Job: keep the copper off the iron at the front end of a small 200 V motor stator, and hold the coil ends in place while a needle winds them.

The stack's end face is the datum. It has a 29.4 mm bore and twelve teeth 3.4 mm wide, with the first slot centred at 0° and teeth at 15°, 45° and so on. Tooth tips reach from the bore to 15.6 mm from the axis; slots end at 23.3 mm, measured along the tooth, and their mouths are 2 mm wide. Paper liners 0.2 mm thick run out of the slots and through your part. Each tooth gets 150 turns of 0.265 mm wire.

The motor's bracket leaves a ring space 50.4 mm across and 6 mm deep. Surface path from wire to iron: at least 2 mm. It lives at winding temperature, up to 120 °C, and must not feed a flame. 5,000 a year.

The part repeats the stack's toothed outline, stands the heat and insulates, so it is moulded in flame-retardant PBT with 30 % glass.

A plate 2.5 mm thick lies on the iron. With the liners running through it, the path from wire to iron at the stack's end is 2.5 mm, above the 2 mm asked. Its slots match those of the stack, so the liners pass straight through.

Two walls are there to keep the turns in place. The outer rim stands 3 mm above the plate; its inside is a twelve-sided polygon, so each coil lies against a flat. At each tooth tip a lip 5.6 mm wide and 1.8 mm high stops wire from slipping into the rotor's bore. The gaps between the lips let the needle through.

The coil sets the rim's height. It builds up to 2.7 mm above the plate at its outer end, so behind a rim of 2.3 mm the top 0.4 mm, more than one wire's thickness, would have no wall and could slip over toward the bracket. At 3 mm the rim stands 0.3 mm above the coil; the part is 5.5 mm high, within the 6 mm of room.

The outside is 50 mm, which clears the bracket by 0.2 mm a side. All raised features face one way, so one mould half forms them without slides.

The part in FreeCAD (millimetres):

```python
"""Front insulator."""

import math
import FreeCAD as App
import Part
from FreeCAD import Vector

TEETH = 12
STATOR_BORE = 29.4
TOOTH_W, TOOTH_TIP, SLOT_BOTTOM, SLOT_MOUTH = 3.4, 15.6, 23.3, 2
CAP_D, CAP_T, CAP_WALL_H, CAP_LIP_H, CAP_LIP_W = 50, 2.5, 3, 1.8, 5.6  # the wall stands 0.3 above the coil's outer end
TOOTH_ANGLES = [360 / TEETH * (k + 0.5) for k in range(TEETH)]
HALF_PITCH = math.pi / TEETH


def by_tooth(along, across):
    """A point in the slot about +x, measured along the tooth on its +y side and across from that tooth's middle."""
    return (along * math.cos(HALF_PITCH) + across * math.sin(HALF_PITCH), along * math.sin(HALF_PITCH) - across * math.cos(HALF_PITCH))


def on_tip(along, y):
    """The point of that slot which lies so far along the tooth, and y from the slot's middle."""
    return ((along - y * math.sin(HALF_PITCH)) / math.cos(HALF_PITCH), y)


def mirrored(points):
    return points + [(x, -y) for x, y in points[::-1] if y]


def slot_line(start, inset=0):
    """The slot's wall, from x = start in its mouth round to the other side."""
    tip, bottom, flank, mouth = TOOTH_TIP + inset, SLOT_BOTTOM - inset, TOOTH_W / 2 + inset, SLOT_MOUTH / 2 - inset
    return mirrored([(start, mouth), on_tip(tip, mouth), by_tooth(tip, flank), by_tooth(bottom, flank), on_tip(bottom, 0)])


SLOT = slot_line(STATOR_BORE / 2 - 1)


def prism(points, z, height):
    corners = [Vector(x, y, z) for x, y in points]
    return Part.Face(Part.makePolygon(corners + corners[:1])).extrude(Vector(0, 0, height))


def around(shape, angles):
    return [shape.rotated(Vector(0, 0, 0), Vector(0, 0, 1), angle) for angle in angles]


insulator = Part.makeCylinder(CAP_D / 2, CAP_T + CAP_WALL_H)

# the coils lie between the rim and the lips
corner_r = SLOT_BOTTOM / math.cos(HALF_PITCH)
coil_room = [(corner_r * math.cos(2 * HALF_PITCH * k), corner_r * math.sin(2 * HALF_PITCH * k)) for k in range(TEETH)]
insulator = insulator.cut(prism(coil_room, CAP_T, CAP_WALL_H))
insulator = insulator.cut(around(prism(SLOT, 0, CAP_T), [360 / TEETH * k for k in range(TEETH)]))

lip = Part.makeBox(2, CAP_LIP_W, CAP_LIP_H, Vector(TOOTH_TIP - 2, -CAP_LIP_W / 2, CAP_T))
insulator = insulator.fuse(around(lip, TOOTH_ANGLES))
insulator = insulator.cut(Part.makeCylinder(STATOR_BORE / 2, CAP_T + CAP_WALL_H))

result = insulator.removeSplitter()
Part.show(result)
```
